The lower bodywork round the tail of a low warehouse vehicle. Distances run back from the wheel axle, out from the centre line and up from the floor.
- Wraps a floor plate whose rim ends 592.5 mm back and 405.5 mm out, with 132.5 mm corners, 25 to 30 mm up.
- Stands on that plate with six folded feet, spot-welded inside the skirt and screwed down with M5: at 118 and 416 mm back on each side, and 255 mm out on the tail, left and right.
- Starts behind the wheel arches, which screw on at 117 mm back, 70 and 110 mm up.
- A cover overlaps it from 151 mm up. Its M4 screws are 158 mm up: at 141 and 440 mm back on each side, and 190 mm out on the tail.
- Carries a display (screen 190 x 78 mm, screws 192 x 98 mm) on the right, 272 mm back, 94 mm up; a stop button in a 54 mm cup on the tail, 165 mm left, 92 mm up; a light round each corner, 22 mm high from 45 mm up.
- Clears a charging block, 166 x 76 mm, centred 174 mm up.
- A 15 mm high bumper strip is stuck along the lower edge, round the tail from 436 mm back on each side; its lead enters on the right, 390 mm back and 39 mm up.
- Takes knocks. 300 a year.

Knocks and a glued bumper call for steel; 2 mm DC01 sheet can be cut flat with every opening in it and then shaped. The blank is about 1.7 m long, and only the two corners are formed, rolled to 136 mm outside radius. No press tool is needed.

The inner face stands 1.5 mm off the floor plate's rim, enough for the scatter of rolling. The skirt runs from 103 mm behind the axle to 596 mm, and from 25 mm up, level with the plate's underside, so the bumper's whole back has steel behind it. The top is at 165 mm, which puts metal behind the cover's screws. Those holes are 5.4 mm for clinch nuts, because 2 mm is too thin for a good M4 thread.

The charging block rises above the skirt, so its opening is a notch in the top edge with 1.5 mm round the block. Each light has a slot of 58 degrees in its corner, and a 12 mm hole takes the lead's grommet.

The model, in OpenSCAD:

```openscad
// Rear skirt.

$fn = 96;

eps = 0.01;

SIDES = [1, -1];  // right, left
CLEAR_M4 = 4.5;
CLINCH_M4 = 5.4;  // hole for a self-clinching nut
THIN = 2;
BODY_L = 1204;
BODY_W = 830;
CORNER_R = 142;
CORNER_X = BODY_L / 2 - CORNER_R;
CORNER_Y = BODY_W / 2 - CORNER_R;
COVER_SCREW_Z = 158;
COVER_SCREW_X = [-141, -440];
COVER_SCREW_Y = 190;
SKIRT_INSET = 6;
SKIRT_END = 103;
SKIRT_TOP = 165;
SKIRT_Y = BODY_W / 2 - SKIRT_INSET;
SKIRT_R = CORNER_R - SKIRT_INSET;
LENS_ARC = 58;
LENS_Z = 45;
LENS_H = 22;
DISPLAY_X = -272;
DISPLAY_Z = 94;
SCREEN_L = 190;
SCREEN_H = 78;
DISPLAY_HOLES = [192, 98];
ARCH_HOLES = corners(234, 40);
// the bumper's lead runs along the right side into a grommet above the floor plate
LEAD_X = 390;
LEAD_Z = 39;
GROMMET_D = 12;
REAR_STOP_Y = 165;
REAR_STOP_Z = 92;
CUP_D = 54;
BLOCK_W = 166;
BLOCK_H = 76;
BLOCK_Z = 174;
BASE_Z = 25;
WHEEL_R = 90;

function corners(dx, dy, centre = [0, 0]) =
    [for (a = [1, -1], b = [1, -1]) centre + [a * dx / 2, b * dy / 2]];

module holes(points, d) {
    for (p = points) translate(p) circle(d = d);
}

module rounded_rectangle(size, r) {
    offset(r = r) square([size[0] - 2 * r, size[1] - 2 * r], center = true);
}

// A piece of a ring about Z, centred on +X.
module sector(r0, r1, z0, z1, arc) {
    rotate([0, 0, -arc / 2])
        rotate_extrude(angle = arc, $fn = 360)
            translate([r0, z0]) square([r1 - r0, z1 - z0]);
}

// The skirt's plan, as a filled face from x = start back to the tail.
module skirt_path(inset, start) {
    hull() {
        translate([start, inset - SKIRT_Y])
            square([CORNER_X - start, 2 * (SKIRT_Y - inset)]);
        for (s = SIDES)
            translate([CORNER_X, s * CORNER_Y])
                circle(SKIRT_R - inset, $fn = 360);
    }
}

// Cuts an XZ profile through both sides.
module cut_sides() {
    rotate([90, 0, 0])
        linear_extrude(BODY_W, center = true) children();
}

// Cuts an XZ profile through the right side only.
module cut_right() {
    translate([0, SKIRT_Y + eps, 0])
        rotate([90, 0, 0])
            linear_extrude(THIN + 2 * eps) children();
}

// Cuts a YZ profile through the tail.
module cut_tail() {
    rotate([90, 0, 90])
        linear_extrude(BODY_L) children();
}

// A U of sheet with rolled corners and light slots. right: which of its sides, 1 or -1, takes the bumper's lead.
module skirt_blank(right) {
    difference() {
        translate([0, 0, BASE_Z])
            linear_extrude(SKIRT_TOP - BASE_Z) skirt_path(0, SKIRT_END);
        linear_extrude(SKIRT_TOP + eps) skirt_path(THIN, 0);
        for (s = SIDES)
            translate([CORNER_X, s * CORNER_Y, 0])
                rotate([0, 0, s * 45])
                    sector(SKIRT_R - 2 * THIN, CORNER_R, LENS_Z, LENS_Z + LENS_H, LENS_ARC);
        cut_sides()
            holes([for (p = ARCH_HOLES) if (p[0] > 0) [p[0], WHEEL_R + p[1]]], CLEAR_M4);
        mirror([0, right < 0 ? 1 : 0, 0])
            cut_right() holes([[LEAD_X, LEAD_Z]], GROMMET_D);
    }
}

// X points back from the wheel axle, Y to the right and Z up from the floor.
// COVER_SCREW_X and DISPLAY_X count forward, and REAR_STOP_Y to the left.
module rear_skirt() {
    difference() {
        skirt_blank(1);
        cut_right() {
            translate([-DISPLAY_X, DISPLAY_Z])
                rounded_rectangle([SCREEN_L + 2, SCREEN_H + 2], 3);
            holes(corners(DISPLAY_HOLES[0], DISPLAY_HOLES[1], [-DISPLAY_X, DISPLAY_Z]), CLEAR_M4);
        }
        cut_tail() {
            translate([0, BLOCK_Z])
                rounded_rectangle([BLOCK_W + 3, BLOCK_H + 3], 2);
            holes([[-REAR_STOP_Y, REAR_STOP_Z]], CUP_D);
            holes([for (s = SIDES) [s * COVER_SCREW_Y, COVER_SCREW_Z]], CLINCH_M4);
        }
        cut_sides()
            holes([for (x = COVER_SCREW_X) [-x, COVER_SCREW_Z]], CLINCH_M4);
    }
}

rear_skirt();
```
